This is the left half of a small hand-thrown airplane's body; it meets the right half on the plane x = 0. With y aft from the wing's leading edge and z up from the belly (mm), the body holds a battery 35 wide, 72 long and 23 high, its middle sliding from y = -83 to 22, on a 1.5 mm floor at z = 19. It also holds a 1.5 mm tray at z = 48 (y -10 to 48, 64 wide), a 3 mm screw plate at z = 52.7 (y 78 to 96, 54 wide) and a 3 mm motor plate at y = 128, its axis at z = 66, pushing forward with 5.5 N. Two stays, at x = 8.5 to 18 on each side, run back from the screw plate to the motor plate, and two spacers, 10 across, stand on the screw plate at x = 20 and -20, y = 87. A speed controller 48 long, 25 high and 9 thick sits on the right half's wall, its middle at y = 10 and z = 34.5.

The wing rests on a slope from z = 72.4 at y = 2 to 65 at y = 137, and its 28 mm wide tongue hooks under the roof at z = 70.5. A hatch covers y = -131 to -41 above z = 51. Its 16 mm wide tongue reaches forward to y = -138 and hooks under the nose at z = 57; its rear is held by a magnet 10 across and 2 high, let into the body on the centre plane at y = -50 with its top at z = 67. It lands on grass and needs cooling air; 10,000 a year.

Belly landings and a light body call for a thick, soft shell, so this half is moulded in foam with walls of mostly 8 to 9 mm beside and under the battery. The mould opens sideways. Everything inside is then formed by one core that leaves through the centre plane, including the slots for floor, tray, screw plate and motor plate, each with 0.1 mm for glue.

Ahead of the motor plate stands a 6 mm bulkhead with a 30 mm throat, which takes thrust and lets air and screw heads through. An oval vent of about 15 x 7 mm in the nose and an outlet in the belly, ahead of the motor plate, let the cooling air through. The roof ahead of the wing is kept as a fairing, and the tongue hooks under it.

Four tapered pins, 4 mm across and 3 mm high, stand on the seam and locate the other half while the glue sets.

The part in build123d (millimetres):

```python
"""Pod left."""

import functools
import math
from bisect import bisect
from itertools import accumulate
from build123d import *

DRAFT = 1                       # degrees, on moulded faces
GLUE = 0.1                      # room for glue
POD = [(-160, 2, 36, 40, 38, 2, 2), (-157, 9, 28, 49, 38, 2, 2), (-150, 17, 21, 60, 39, 2, 2),
       (-139, 24, 15, 70, 40, 2.1, 2.1), (-123, 30, 9, 77, 41, 2.2, 2.2), (-103, 34, 4, 81, 41, 2.5, 2.4),
       (-82, 36, 1, 82, 41, 3, 2.6), (-56, 37, 0, 82, 41, 3.6, 2.8), (-20, 37, 0, 81, 41, 4.4, 3),
       (20, 36, 0, 81, 42, 4.5, 3), (60, 34, 2, 82, 45, 4.5, 3), (87, 32, 4, 84, 49, 4.5, 2.8),
       (102, 30, 9, 86, 53, 4.5, 2.6), (118, 27, 24, 88, 59, 4.5, 2.3), (137, 24, 42, 90, 64, 4.5, 2)]
ROOM = [(-148, 3, 35, 42, 38, 2, 2), (-145, 9, 30, 49, 39, 2, 2), (-138, 15, 23, 57, 40, 2.2, 2.1),
        (-123, 22, 16.5, 66, 41, 2.6, 2.4), (-103, 26, 12, 70, 41, 3, 2.5), (-82, 28, 10, 72, 41, 3.4, 2.6),
        (-56, 29, 9, 72, 41, 4, 2.8), (-20, 29, 9, 72, 41, 4, 3), (20, 28, 9, 72, 42, 4, 3),
        (60, 26, 11, 73, 45, 4, 3), (87, 23, 14, 74, 49, 4, 2.8), (102, 21, 21, 76, 53, 4, 2.6),
        (116, 19, 36, 78, 58, 4, 2.4), (129, 17, 48, 80, 62, 4, 2.4)]
CROWN = [(-18, 8, 74, 79, 76, 2.6, 2), (-12, 22, 73.5, 82, 76, 2.6, 2), (-5, 28, 73.5, 83.5, 76, 2.6, 2),
         (2, 30, 73.5, 84.5, 76, 2.6, 2), (14, 28, 73.5, 87, 76, 2.6, 2), (28, 22, 74, 86.5, 77, 2.6, 2),
         (38, 12, 75, 83, 78, 2.6, 2)]  # the fairing between pod and leading edge
TAIL_Y = POD[-1][0]
CEILING, NOSE_CEILING = 60, 52
SEAT_Y, SEAT_FRONT_Z, SEAT_REAR_Z = 2, 72.4, 65
OPENING = 16.5                  # half width of the opening under the wing
VENT_AT, VENT = (-134, 38.7), (7.5, 3.6)          # the nose vent's middle and half axes
SCOOP_AT, SCOOP, SCOOP_X = (-140, 38.5), (10, 4.2), 17
OUTLET_Y, OUTLET_HALF = (104, 117), 10
KEYS, KEY_D, KEY_H = [(-154, 38), (-70, 5), (40, 5.5), (-26, 70)], 4, 3  # on the centre seam
HATCH_Y = -131
RIM_Z = 51
DECK_Z = 65
HATCH_REAR = [(-61, RIM_Z), (-51, 57), (-44, 66), (-41, 76), (-40.5, 95)]
LEDGE_Y, LEDGE_Z, LEDGE_HALF = -57.5, 67, 9
LIP_Y, LIP_Z, LIP_HALF = -138, 57, 8  # the hatch's tongue
MAGNET_D, MAGNET_H, LATCH_Y = 10, 2, -50
THIN_PLY = 1.5
THICK_PLY = 3
FLOOR_Z = 19
FLOOR_TABS = [(-108, -91, 23), (-73, -66, 27), (38, 48, 29), (62, 80, 23)]  # from y, to y, half width; the rear strap slides between the second and third
TRAY_Z, TRAY_Y, TRAY_HALF = 48, (-10, 48), 32
NUT_PLATE_Y, NUT_PLATE_HALF = (78, 96), 27
STAY_X = (8.5, 18)
FIREWALL_Y, COWL_R = 128, 17
FOOT = [(19, 1.5), (19, 16), (12, 23)]  # the firewall's square foot: half width, depth below the motor's axis
BULKHEAD_Y, THROAT_R = 122, 15  # the foam wall that takes the thrust
PHASE_HALF, PHASE_DOWN = 4.5, (14, 21.5)  # the way of the motor's wires, below the rim of its base
TONGUE_Y = -9
TONGUE_Z = (63.5, 70.5)
SCREW_X, SCREW_Y, SCREW_Z = 20, 87, 76.1
CUP_FLOOR = 1.2
SLEEVE_H = 7.2
SPACER_D, SPACER_L = 10, 12     # sleeve and spacer carry the wing screw's force past the foam
MOTOR_Z = 66
ESC, ESC_Y, ESC_Z, ESC_WALL = (25, 48, 9), 10, 34.5, 29.5  # on the right wall, clear of the pack's way
FLOOR_TOP, TRAY_TOP = FLOOR_Z + THIN_PLY, TRAY_Z + THIN_PLY
SPACER_Z = SCREW_Z - CUP_FLOOR - SLEEVE_H - SPACER_L
NUT_PLATE_Z = SPACER_Z - THICK_PLY
MOTOR_Y = FIREWALL_Y + THICK_PLY
LOW = (Align.CENTER, Align.CENTER, Align.MIN)
HIGH = (Align.CENTER, Align.CENTER, Align.MAX)
AFT = Plane((0, 0, 0), x_dir=(1, 0, 0), z_dir=(0, 1, 0))


def even(rows, count):
    """Rows at even steps, on curves that pass through the given ones without overshooting."""
    steps = [math.hypot(b[0] - a[0], max(abs(v - u) for u, v in zip(a[1:4], b[1:4]))) for a, b in zip(rows, rows[1:])]
    rates = [[(v - u) / h for u, v in zip(a, b)] for a, b, h in zip(rows, rows[1:], steps)]
    slopes = [rates[0], *([2 * p * q / (p + q) if p * q > 0 else 0 for p, q in zip(a, b)] for a, b in zip(rates, rates[1:])), rates[-1]]
    out = []
    for i in range(count):
        s, k = i * sum(steps) / (count - 1), 0
        while k < len(steps) - 1 and s > steps[k]:
            s, k = s - steps[k], k + 1
        t, h = s / steps[k], steps[k]
        out.append([(1 + 2 * t) * (1 - t) ** 2 * a + t * (1 - t) ** 2 * h * p + t * t * (3 - 2 * t) * b + t * t * (t - 1) * h * q
                    for a, b, p, q in zip(rows[k], rows[k + 1], slopes[k], slopes[k + 1])])
    return out


def oval(y, half, low, high, mid, n_high, n_low, whole):
    """A section across y: its +x half, or all of it."""
    fine = []
    for k in range(401):
        across, up = math.sin(k * math.pi / 400) * (k < 400), math.cos(k * math.pi / 400)
        n, reach = (n_high, high - mid) if up > 0 else (n_low, low - mid)
        fine.append(Vector(half * across ** (2 / n), y, mid + reach * abs(up) ** (2 / n)))
    run = [0, *accumulate((b - a).length for a, b in zip(fine, fine[1:]))]
    spots = [(bisect(run, s := run[-1] * k / 14) - 1, s) for k in range(1, 14)]
    points = [fine[0], *(fine[i] + (fine[i + 1] - fine[i]) * ((s - run[i]) / (run[i + 1] - run[i])) for i, s in spots), fine[-1]]
    ways = [Vector(way * run[-1] / 14, 0, 0) for way in (1, -1)]
    side = Edge.make_spline(points, ways, parameters=list(range(15)), scale=False)
    other = [Vector(-p.X, p.Y, p.Z) for p in points[::-1]]
    return Wire([side, Edge.make_spline(other, ways[::-1], parameters=list(range(15)), scale=False) if whole else Edge.make_line(points[-1], points[0])])


def body(rows, count, whole=False):
    return Solid.make_loft([oval(*row, whole) for row in even(rows, count)])


def prism(outline, plane, depth, draft=0.0):
    """An outline drawn out from its plane; a positive draft narrows it."""
    with BuildPart() as p:
        with BuildSketch(plane):
            Polygon(*outline, align=None)
        extrude(amount=depth, taper=draft)
    return p.part


def span(a, b, c, d):
    """The corners of a rectangle, a to b by c to d."""
    return [(a, c), (b, c), (b, d), (a, d)]


def slot_to(outline, x):
    """A core's tongue that has this outline at its tip, x from the pod's centre seam."""
    return prism(outline, Plane.YZ.offset(x), -x - 1, -DRAFT / 2)


@functools.cache
def pod_skin():
    return body(POD, 40)


@functools.cache
def crown():
    return body(CROWN, 12)


def hatch_bay():
    """The hatch's place in the left half of the pod, and the flat on the nose ahead of it."""
    outline = [(HATCH_Y, RIM_Z), *HATCH_REAR, (-165, 95), (-165, DECK_Z), (HATCH_Y, DECK_Z)]
    return prism(outline, Plane.YZ, 42, -DRAFT)


def seat_z(y):
    return SEAT_FRONT_Z + (SEAT_REAR_Z - SEAT_FRONT_Z) * (y - SEAT_Y) / (TAIL_Y - SEAT_Y)


@functools.cache
def pod_outside():
    """The left half as its mould's cavity forms it."""
    with BuildPart() as p:
        add(pod_skin())
        add(crown())
        add(prism([(SEAT_Y, SEAT_FRONT_Z), (145, seat_z(145)), (145, 100), (SEAT_Y, 100)], Plane.YZ, 42, -DRAFT), mode=Mode.SUBTRACT)
        add(hatch_bay(), mode=Mode.SUBTRACT)
        add(prism(span(LEDGE_Y, -42, CEILING - 1, LEDGE_Z), Plane.YZ, LEDGE_HALF))
        for x, grow in ((SCOOP_X, 0), (SCOOP_X + 16, 0.3)):
            with BuildSketch(Plane.YZ.offset(x)):
                with Locations(SCOOP_AT):
                    Ellipse(SCOOP[0] + grow, SCOOP[1] + grow)
        loft(mode=Mode.SUBTRACT)
    return p.part


@functools.cache
def pod_inside():
    """The left half's room, slots and openings, as its mould's core forms them."""
    with BuildPart() as p:
        add(body(ROOM, 30))
        add(slot_to([(-155, 0), (BULKHEAD_Y, 0), (BULKHEAD_Y, CEILING), (HATCH_Y + 2, CEILING), (HATCH_Y + 2, NOSE_CEILING), (-155, NOSE_CEILING)], 30), mode=Mode.INTERSECT)
        # Opening under the wing, with the pocket of the wing's tongue
        add(slot_to([(TONGUE_Y - 2, 54), (BULKHEAD_Y - 0.5, 54), (BULKHEAD_Y - 0.5, 75), (SEAT_Y + 0.5, 75), (SEAT_Y + 0.5, TONGUE_Z[1]), (TONGUE_Y - 2, TONGUE_Z[1])], OPENING))
        add(slot_to(span(LIP_Y - 1, HATCH_Y + 4, 47, LIP_Z), LIP_HALF + 0.5))
        # Slots of the plywood plates
        for y0, y1, half in FLOOR_TABS:
            add(slot_to(span(y0 - GLUE, y1 + GLUE, FLOOR_Z, FLOOR_TOP + GLUE), half + GLUE))
        add(slot_to(span(TRAY_Y[0] - GLUE, TRAY_Y[1] + GLUE, TRAY_Z, TRAY_TOP + GLUE), TRAY_HALF + GLUE))
        add(slot_to(span(NUT_PLATE_Y[0] - GLUE, NUT_PLATE_Y[1] + GLUE, NUT_PLATE_Z - GLUE, SPACER_Z + 0.02), NUT_PLATE_HALF + GLUE))
        add(slot_to(span(NUT_PLATE_Y[1] - 1, FIREWALL_Y + 1, NUT_PLATE_Z - 2 * GLUE, SPACER_Z + GLUE), STAY_X[1] + GLUE))
        add(slot_to(span(SCREW_Y - 5.5, SCREW_Y + 5.5, NUT_PLATE_Z - 4, NUT_PLATE_Z + 1), SCREW_X + 5))
        half = SPACER_D / 2 + 2 * GLUE
        add(slot_to(span(SCREW_Y - half, SCREW_Y + half, NUT_PLATE_Z + 0.5, 72), SCREW_X + half))
        # Flat seat of the speed controller: only the right half needs it, but both are cut alike
        add(slot_to(span(ESC_Y - ESC[1] / 2 - 1, ESC_Y + ESC[1] / 2 + 1, ESC_Z - ESC[0] / 2 - 0.3, TRAY_Z + 0.5), ESC_WALL))
        # Throat of the bulkhead, motor cowl, the slot of the firewall's foot and the way of the motor's wires
        with Locations(Plane((0, FIREWALL_Y, MOTOR_Z), x_dir=(1, 0, 0), z_dir=(0, 1, 0))):
            Cylinder(THROAT_R, FIREWALL_Y - BULKHEAD_Y + 2, align=HIGH)
            Cylinder(COWL_R - 1, 14, align=LOW)
        foot = [(-1, -2), (FOOT[0][0] + GLUE, -2), *((x + GLUE, down + GLUE) for x, down in FOOT[1:]), (-1, FOOT[-1][1] + 3 * GLUE)]
        add(prism(foot, AFT, THICK_PLY + GLUE).moved(Pos(0, FIREWALL_Y - GLUE / 2, MOTOR_Z)))
        high, low = (MOTOR_Z - down for down in PHASE_DOWN)
        add(slot_to([(BULKHEAD_Y - 4, low), (MOTOR_Y + 0.5, low), (MOTOR_Y + 4, low + 4), (MOTOR_Y + 4, high + 2), (BULKHEAD_Y - 4, high + 2)], PHASE_HALF))
        # Cooling air, in at the nose and out through the belly ahead of the motor
        for x, grow in ((0, 0.3), (33, -0.2)):
            with BuildSketch(Plane.YZ.offset(x)):
                with Locations(VENT_AT):
                    Ellipse(VENT[0] + grow, VENT[1] + grow)
        loft()
        add(slot_to(span(*OUTLET_Y, 4, 45), OUTLET_HALF))
        with Locations((0, LATCH_Y, LEDGE_Z - MAGNET_H)):
            Cylinder(MAGNET_D / 2 + GLUE / 2, 4, align=LOW)
        split(bisect_by=Plane.YZ)
    return p.part


def seam_keys(grow):
    with BuildPart() as p:
        with BuildSketch(Plane.YZ):
            with Locations(*KEYS):
                Circle(KEY_D / 2 + grow)
        extrude(amount=-KEY_H - 3 * grow, taper=5)
    return p.part


with BuildPart() as p:
    add(pod_outside())
    add(pod_inside(), mode=Mode.SUBTRACT)
    add(seam_keys(0))

result = p.part
```
